Steam from hot rice must not escape between a heated tub and the steel rim above it.

- The tub's upper edge is a bare 2 mm wall. Outside it measures x ±157, y −199 to 200 mm, with nearly square corners.
- The rim's flat underside lies 3.5 mm above that edge.
- The rim's opening is x ±153.5, y −196 to 197 mm, with 42.5 mm corners. A hopper is lifted through it daily, so nothing may stand into it.
- The tub runs at 85 °C and expands a little. Its height scatters by some tenths of a millimetre.
- The seal stays on the rim when the rim is taken off for service.
- Quantity: 1,500 a year.

A thin metal edge under a flat face, with scatter in the gap, calls for something soft and thick. I choose closed-cell silicone foam, which stands 85 °C and does not soak up condensate. At 5 mm thick it is squeezed to 3.5, or 30%, so a few tenths of scatter still leave it pressed.

It is one closed frame cut on a steel-rule die, with no joint to leak. Silicone adhesive holds its upper face to the rim, so it comes away with the rim and not with the tub; common glues hardly grip silicone. The opening matches the rim's, so nothing hangs in the hopper's way. That leaves only 1 to 1.5 mm of foam inside the tub's wall, and I put the spare width outside: the frame is 324 × 409 mm, 5 mm beyond the wall all round. The large inner radius fills the corners, where two walls of the tub meet.

The model, in build123d:

```python
"""Rim seal. Closes the well's top edge against the rim."""

from build123d import *

SIDES = (-1, 1)
HOPPER_ROWS = [(1005, 70, -103, 185, 8), (1012, 71, -104, 186, 9), (1091, 150, -192.5, 193.5, 39), (1154.5, 151.5, -194, 195, 40.5)]  # z, half width, front, rear, radius
RIM_GAP = 2
WELL_X = 116
WELL_WING = 41
WELL_YS = (-199, 200)
RIM_SEAL_T = 5


def both_sides(half):
    """Closes the right half of an outline with its mirror image."""
    return [*half, *[(-p[0], *p[1:]) for p in reversed(half) if p[0]]]


class Outline(BaseSketchObject):
    """A polygon of (x, y) or (x, y, corner radius)."""

    def __init__(self, *points, mode=Mode.ADD):
        if sum(a[0] * b[1] - b[0] * a[1] for a, b in zip(points, points[1:] + points[:1])) < 0:
            points = points[::-1]
        face = Face(Wire.make_polygon([p[:2] for p in points]))
        for x, y, radius in (p for p in points if len(p) == 3):
            face = face.fillet_2d(radius, [face.vertices().sort_by_distance((x, y, 0))[0]])
        super().__init__(face, mode=mode)


def hopper_mouth(grow):
    _, half, front, rear, radius = HOPPER_ROWS[-1]
    return both_sides([(half + grow, front - grow, radius + grow), (half + grow, rear + grow, radius + grow)])


with BuildPart() as seal:
    with BuildSketch():
        Outline(*both_sides([(WELL_X + WELL_WING + 5, y + s * 5, 4) for y, s in zip(WELL_YS, SIDES)]))
        Outline(*hopper_mouth(RIM_GAP), mode=Mode.SUBTRACT)
    extrude(amount=-RIM_SEAL_T)

result = seal.part
```
